Fitters reach two drive belts in a robot's arm through a pair of windows in the housing's side. In service both windows must be shut against abrasive dust.

Datum: midway between the windows, u across, v along the row.
- Each window is 42 wide and 52 high, centred at v = ±50.
- Three M5 threads lie at u = 8, v = −88, 0 and 88.
- The surface is flat but left as cast.
- At u = −28.5 the housing's edge begins to round off.
- A cable connector stands from u = 37 on, near the upper end.
- No pressure and no load but a careless hand.
- It comes off each time a belt is tensioned.
- 120 a year.

One lid over both windows means three screws and a single part to put aside. It is a flat plate of 5052 aluminium, 2 mm thick, laser cut, tumbled and painted. With no pressure behind it, nothing calls for ribs or a rim.

The seat is raw casting, so a cut gasket would leak at the bumps. Liquid gasket fills them, and a plain flat lid suits it best.

The lid is 56 by 196 mm. It overlaps the windows by 7 mm at the sides and 22 mm at the ends, where the outer screws need room. Its rear edge stays only 0.5 mm inside the flat surface, so it must be placed with care, and its front edge 9 mm short of the connector.

Corners are rounded 12 mm. The 5.5 mm holes follow the threads, which sit off the middle line, so the lid fits only one way across.

The part in FreeCAD (millimetres):

```python
"""Belt cover."""

import FreeCAD as App
import Part
from FreeCAD import Vector

CLEAR = {3: 3.4, 4: 4.5, 5: 5.5, 6: 6.6, 8: 9, 10: 11, 12: 13.5, 16: 17.5, 20: 22}
BELT_COVER = (56, 196)
LID_T = 2
BELT_COVER_POINTS = [(8, z) for z in (-88, 0, 88)]


def lid_outline(size, points):
    """A flat cover on liquid gasket."""
    r = 12
    x, y = size[0] / 2, size[1] / 2
    up = Vector(0, 0, 1)
    edges = [
        Part.makeLine(Vector(x, -y + r, 0), Vector(x, y - r, 0)),
        Part.makeCircle(r, Vector(x - r, y - r, 0), up, 0, 90),
        Part.makeLine(Vector(x - r, y, 0), Vector(-x + r, y, 0)),
        Part.makeCircle(r, Vector(-x + r, y - r, 0), up, 90, 180),
        Part.makeLine(Vector(-x, y - r, 0), Vector(-x, -y + r, 0)),
        Part.makeCircle(r, Vector(-x + r, -y + r, 0), up, 180, 270),
        Part.makeLine(Vector(-x + r, -y, 0), Vector(x - r, -y, 0)),
        Part.makeCircle(r, Vector(x - r, -y + r, 0), up, 270, 360),
    ]
    wires = [Part.Wire(edges)]
    for px, py in points:
        wires.append(Part.Wire(Part.makeCircle(CLEAR[5] / 2, Vector(px, py, 0))))
    return Part.makeFace(wires, "Part::FaceMakerBullseye")


outline = lid_outline(BELT_COVER, BELT_COVER_POINTS)
thickness = LID_T

result = outline.extrude(Vector(0, 0, thickness))
Part.show(result)
```
